One person lifts the front of a wheeled heater by this part and pulls it along. Positions are ahead of the axle, above the ground, and to each side of the middle plane.

It stands on the tank's flange, whose top is 225 mm up. M5 bolts pass through the flange 449 and 576 mm ahead, 228 mm to each side. The tank's wall is at 210 mm and the flange's edge at 240 mm. The barrel ends 770 mm ahead; its mouth is 222 mm across, centred 428 mm up, and blows air some 200 K above the room's. Side flanges on the barrel reach 143 mm from the middle.

Design for a 300 N lift, by one or two hands, without stooping more than needed. The whole heater may be 700 mm high. It lives outdoors. Our bender holds one radius at a time. 40,000 a year.

The hands must stay out of the hot air, so the grip goes above the barrel's mouth rather than in front of it. One hoop of tube does this. It runs along the flange, slopes up and forward, then rises to a crossbar 608 mm high and 828 mm ahead of the axle. The bar's underside is about 59 mm above the mouth's top edge.

The tube is S355, 19 x 1.5 mm, powder coated. At 228 mm to each side it fits between the tank's wall and the flange's edge. All six bends have a radius of 38 mm, twice the diameter, so the bender needs one tool.

The worst section is the front bolt's 5.5 mm hole. Each leg carries 150 N at 252 mm, or 38 Nm. With a section modulus of about 210 mm³ there, that gives 180 MPa, half the yield. The hole also stays clear of the first bend.

CAD program (CadQuery, mm):

```python
"""Front handle. x = 0 lies 88 mm behind the axle, and the front is toward -x; z = 0 is the ground."""

from math import cos, radians, sin
import cadquery as cq

SIDES = (-1, 1)  # the two sides of the middle plane
CLEAR_M5 = 5.5
TANK_T = 1
SEAM_Z = 224
TUBE_D, TUBE_WALL, TUBE_R, TUBE_Y = 19, 1.5, 38, 228
HANDLE_Z = SEAM_Z + TANK_T + TUBE_D / 2
LONG_BOLTS = (-537, -215)
SHORT_BOLTS = (-664, -75)


def polar(r, angle, start=(0, 0)):
    return start[0] + r * cos(radians(angle)), start[1] + r * sin(radians(angle))


def piped(corners, d, wall, radius):
    path = cq.Wire.makePolygon([cq.Vector(*p) for p in corners]).fillet(radius)
    start = cq.Vector(*corners[0])
    plane = cq.Plane(origin=start, normal=cq.Vector(*corners[1]) - start)
    profile = cq.Workplane(plane).circle(d / 2)
    if wall:
        profile = profile.circle(d / 2 - wall)
    return profile.sweep(path)


def hoop(*corners):
    """The corners of a tube that is the same on both sides, from those of one side (x, z)."""
    return [(x, -TUBE_Y, z) for x, z in corners] + [(x, TUBE_Y, z) for x, z in corners[::-1]]


FRONT_KNEE = (-690, HANDLE_Z)
FRONT_ELBOW = polar(257, 139.5, FRONT_KNEE)
FRONT_HANDLE = hoop((-522, HANDLE_Z), FRONT_KNEE, FRONT_ELBOW, polar(209, 98.5, FRONT_ELBOW))


def bolt_holes(xs):
    return [(x, side * TUBE_Y) for x in xs for side in SIDES]


FRONT_HANDLE_HOLES = bolt_holes((LONG_BOLTS[0], SHORT_BOLTS[0]))

holes = (
    cq.Workplane("XY", origin=(0, 0, HANDLE_Z))
    .pushPoints(FRONT_HANDLE_HOLES)
    .circle(CLEAR_M5 / 2)
    .extrude(TUBE_D / 2 + 1, both=True)
)

result = piped(FRONT_HANDLE, TUBE_D, TUBE_WALL, TUBE_R).cut(holes)
```
